We need a cover for the underside of a robot's cast base, to keep grinding dust off the motor and leads inside. It carries nothing. Take the waist axis as datum, with x forward.

The opening is a 132 mm circle on the axis, joined to a box that runs back to x −106, where it is 76 mm wide. M3 threads wait at radius 72, at 30°, 110°, 250° and 330°, and at (−76, ±47). The base will be rebated 3.2 mm deep to suit your outline.

The casting ends at x −111, and the foot's bolt holes, 11 mm wide, lie at radius 95, at 60°, 120°, 240° and 300°. The foot stands flat on a bench, so nothing may stick out below. 200 a year.

The plate only keeps dust out, so a flat sheet will do. Aluminium 5052-H32 needs no paint, and a laser cuts this outline without a tool.

- **Thickness:** 3.04 mm sheet lies in the 3.2 mm rebate and stays 0.16 mm clear of the bench.
- **Screws:** the six M3 holes are countersunk, so the heads stay flush. The sink is about 1.7 mm deep and leaves 1.4 mm of metal under it.
- **Outline:** a 78 mm radius laps the round opening by 12 mm, which puts the screws at radius 72 on solid metal. Beside the box, two rounded ears of 9 mm radius reach out to the screws at y ±47. The rear edge ends at x −108.5. It laps the opening by 2.5 mm and stays inside the casting.

The model, in CadQuery:

```python
"""Bottom plate."""

import math
import cadquery as cq

CLEAR = {3: 3.4}
SUNK_HEAD = 2.24  # ISO 10642, times the thread


def polar(r, angle, x=0, y=0):
    return x + r * math.cos(math.radians(angle)), y + r * math.sin(math.radians(angle))


def grid(xs, ys):
    return [(x, y) for x in xs for y in ys]


THIN_PLATE = 3.04
BOTTOM_PLATE = [(0, 0, 78), (-76, 46, 9), (-97.5, 28, 11), (-97.5, -28, 11), (-76, -46, 9)]
BOTTOM_SPOTS = [polar(72, a) for a in (30, 110, 250, 330)] + grid([-76], (-47, 47))


def tangents(circles):
    """For each circle (x, y, r) of a band laid anticlockwise round them, where the band meets and leaves it."""
    spans = []
    for (x0, y0, r0), (x1, y1, r1) in zip(circles, circles[1:] + circles[:1]):
        normal = math.degrees(math.atan2(y1 - y0, x1 - x0) - math.acos((r0 - r1) / math.hypot(x1 - x0, y1 - y0)))
        spans.append((polar(r0, normal, x0, y0), polar(r1, normal, x1, y1), normal))
    arcs = []
    for (x, y, r), before, after in zip(circles, spans[-1:] + spans, spans):
        turn = (after[2] - before[2]) % 360
        arcs.append((before[1], polar(r, before[2] + turn / 2, x, y), after[0]))
    return arcs


def outline(circles):
    """A closed wire of arcs of the circles and their common tangents."""
    (start, middle, end), *others = tangents(circles)
    sketch = cq.Workplane("XY").moveTo(*start).threePointArc(middle, end)
    for start, middle, end in others:
        sketch = sketch.lineTo(*start).threePointArc(middle, end)
    return sketch.close()


# The screws enter from below; the pattern is symmetric about the X axis
underside = cq.Workplane(cq.Plane(origin=(0, 0, 0), xDir=(1, 0, 0), normal=(0, 0, -1)))

result = (
    outline(BOTTOM_PLATE)
    .extrude(THIN_PLATE)
    .copyWorkplane(underside)
    .pushPoints(BOTTOM_SPOTS)
    .cskHole(CLEAR[3], SUNK_HEAD * 3, 90)
)
```
